A work lamp hangs under the front of a forklift's roof and needs a bracket. Use the lower front corner of the roof's front tube as datum.

The tube runs across the truck, 40 mm deep and 80 mm high, with corners rounded by 8 mm. The lamp is 140 mm tall and 36 mm wide, weighs 0.3 kg, and mounts by its flat side on two M5 screws, one above the other and 60 mm apart. They belong 70 mm ahead of the datum, one 1 mm above it and the other 59 mm below. The lamp must keep a clear view ahead and down.

It shakes with the truck and gets wet. Hands reach it when the lamp is aimed or changed. 150 a year.

With 0.3 kg to hold, stiffness against shaking matters more than strength. A flat plate set on edge in the fore-and-aft plane is stiff both up and down and lengthwise, and the lamp screws straight to its side. It is laser-cut from 5 mm S235, so no bend is needed.

The root is 60 mm high and is welded to the tube's front face along its upper 52 mm, as the lowest 8 mm stand off the tube's rounded corner. From there the plate runs 88 mm forward and drops as a tongue 30 mm wide, which ends 80 mm below the tube and backs both screws. The upper one goes through a 5.5 mm hole, with at least 9 mm of steel round it. With a second round hole the lamp could turn by only half a degree either way, too little to aim it. So the lower screw has a slot 5.5 mm wide, curved at 60 mm radius about the upper hole and reaching 5 degrees to either side; that leaves 4 mm of steel behind it.

The inner corner between root and tongue has a 10 mm radius, because a crack from shaking would start there. The outer corners are rounded by 6 to 10 mm and the edges tumbled, for the hands that change the lamp. It is painted with the tower.

CAD program (CadQuery, mm):

```python
"""Far lamp plate. The brief's datum lies at x = 940, z = 2312; -x points forward and z up."""

from math import cos, radians, sin
import cadquery as cq

HEADER_Z = (2312, 2392)
BROW_X = 940
LAMP_AT = (862, 2283)
LAMP_SCREWS = [(8, -30), (8, 30)]
LAMP_PLATE = 5
LAMP_AIM = 5  # degrees that the lamp turns to either side about its upper screw
CLEAR = {3: 3.4, 4: 4.5, 5: 5.5, 6: 6.6, 8: 9, 10: 11, 12: 13.5, 16: 17.5}


def moved_by(spots, centre):
    return [(u + centre[0], v + centre[1]) for u, v in spots]


def curved_slot(spot, pivot, reach, d):
    """A slot through a spot below its pivot, curved about the pivot, that reaches so many degrees to either side."""
    arm, r = pivot[1] - spot[1], d / 2

    def at(radius, angle, past=0):
        a = radians(angle)
        return (
            pivot[0] + radius * sin(a) + past * cos(a),
            pivot[1] - radius * cos(a) + past * sin(a),
        )

    return (
        cq.Workplane("XZ")
        .moveTo(*at(arm + r, -reach))
        .threePointArc(at(arm + r, 0), at(arm + r, reach))
        .threePointArc(at(arm, reach, r), at(arm - r, reach))
        .threePointArc(at(arm - r, 0), at(arm - r, -reach))
        .threePointArc(at(arm, -reach, -r), at(arm + r, -reach))
        .close()
        .extrude(-LAMP_PLATE)
    )


def lamp_plate(*lower_edge):
    lower, upper = moved_by(LAMP_SCREWS, LAMP_AT)
    corners = [(BROW_X, HEADER_Z[0]), (BROW_X, 2372), (880, 2372), (852, 2330), (852, 2232), *lower_edge]
    body = (
        cq.Workplane("XZ")
        .polyline(corners)
        .close()
        .extrude(-LAMP_PLATE)
        .edges("|Y")
        .edges("not (>X or >Z)")
        .fillet(10)
        .edges("|Y and >Z")
        .edges("<X")
        .fillet(6)
    )
    screw = cq.Workplane("XZ").center(*upper).circle(CLEAR[5] / 2).extrude(-LAMP_PLATE)
    return body.cut(screw).cut(curved_slot(lower, upper, LAMP_AIM, CLEAR[5]))


result = lamp_plate((882, 2232), (882, HEADER_Z[0]))
```
